Four AA cells in series power a toy transmitter at about 50 mA. This contact ends the row: one takes the last cell's plus pole, the other carries a soldered spring for the first cell's minus end. That makes 200,000 a year.

It slides down into a plastic slot 10.8 mm wide, 0.75 mm thick and 14.8 mm high, which a battery door covers later. With the battery bay's floor as zero, the cell's axis is 7.2 mm up. A passage 4.1 mm wide leads down through the floor, which is about 1.6 mm thick, and a wire 1.2 mm in diameter is soldered on below it. The spring is 4.8 mm outside and 4.0 mm inside. The contact must stay put when cells are changed or the wire is pulled.

Cells push this plate every time they are changed, so it is locked twice. Small barbs make it 10.9 mm wide in a 10.8 mm slot, which steadies it. Its 3.5 mm tag passes through the floor and is bent over by 60°, so it cannot be drawn out upwards.

Brass strip 0.5 mm thick blanks cleanly, bends without cracking and solders well; nickel plating keeps the contact face from tarnishing. The plate is 14.5 mm high and stays 0.3 mm below the door.

An embossed pip, 0.8 mm high, sits on the cell's axis. It touches the plus pole on one contact. On the other its 3.8 mm base centres the spring's 4.0 mm inside, so the same stamping serves both ends. A 1.3 mm hole in the tag takes the wire for soldering.

The model, in CadQuery:

```python
"""End contact."""

import math
import cadquery as cq

AA_D = 14.3
CELL_Z = 20.8
CONTACT_T, CONTACT_W, CONTACT_H = 0.5, 10.4, 14.5  # the door shuts them in
TAG_W, TAG_L = 3.5, 6
TAG_BEND_Y, TAG_BEND_R, TAG_BEND = -1.45, 0.5, 60  # each contact's tag is bent over under the bay's floor
CONTACT_BARB = 0.25
PIP_D, PIP_H = 2.2, 0.8  # meets a cell's plus pole, or centres a spring
TAG_HOLE_D, TAG_HOLE_Y = 1.3, -4.2
BAY_FLOOR_Z = CELL_Z - AA_D / 2 - 0.05
PIP_Y = CELL_Z - BAY_FLOOR_Z


def block(x, y, z):
    return cq.Workplane(origin=(x[0], y[0], z[0])).box(x[1] - x[0], y[1] - y[0], z[1] - z[0], centered=False)


def contact_plan(width):
    """Corners as (x, y, radius). A barb on each edge steadies it in its slot."""
    w = width / 2
    half = [(TAG_W / 2, -TAG_L, 0.5), (TAG_W / 2, 0, 0.5), (w, 0, 0.8), (w, 2.5, 0), (w + CONTACT_BARB, 4, 0), (w + CONTACT_BARB, 4.8, 0), (w, 4.8, 0), (w, CONTACT_H, 0.8)]
    return half + [(-x, y, r) for x, y, r in reversed(half)]


def end_blank():
    """As stamped, with its tag straight; y = 0 stands on the bay's floor."""
    corners = contact_plan(CONTACT_W)
    plate = (
        cq.Workplane("XY")
        .polyline([(x, y) for x, y, _ in corners])
        .close()
        .moveTo(0, TAG_HOLE_Y)
        .circle(TAG_HOLE_D / 2)
        .extrude(CONTACT_T)
    )
    for x, y, radius in corners:
        if radius:
            corner = cq.selectors.NearestToPointSelector((x, y, CONTACT_T / 2))
            plate = plate.edges("|Z").edges(corner).fillet(radius)

    pip = cq.Workplane(obj=cq.Solid.makeCone(PIP_D / 2, PIP_D / 2 + PIP_H, PIP_H, cq.Vector(0, PIP_Y, -PIP_H)))
    return plate.union(pip).cut(pip.translate((0, 0, CONTACT_T)))


TAG_AXIS_Z = CONTACT_T + TAG_BEND_R
TAG_ALLOWANCE = math.radians(TAG_BEND) * (TAG_BEND_R + CONTACT_T / 2)


def contact(blank):
    """As fitted, with its tag bent over."""
    plate = blank.intersect(block((-CONTACT_W, CONTACT_W), (TAG_BEND_Y, CONTACT_H + 1), (-1, 1)))
    bend = (
        cq.Workplane("XZ", origin=(0, TAG_BEND_Y, 0))
        .center(0, CONTACT_T / 2)
        .rect(TAG_W, CONTACT_T)
        .revolve(TAG_BEND, (0, TAG_AXIS_Z - CONTACT_T / 2), (-1, TAG_AXIS_Z - CONTACT_T / 2))
    )
    tip = (
        blank.intersect(block((-TAG_W, TAG_W), (-TAG_L - 1, TAG_BEND_Y - TAG_ALLOWANCE), (-1, 1)))
        .translate((0, TAG_ALLOWANCE, 0))
        .rotate((0, TAG_BEND_Y, TAG_AXIS_Z), (-1, TAG_BEND_Y, TAG_AXIS_Z), TAG_BEND)
    )
    return plate.union(bend).union(tip)


def make_end_contact():
    """A lead is soldered into its tag"""
    return contact(end_blank())


result = make_end_contact()
```
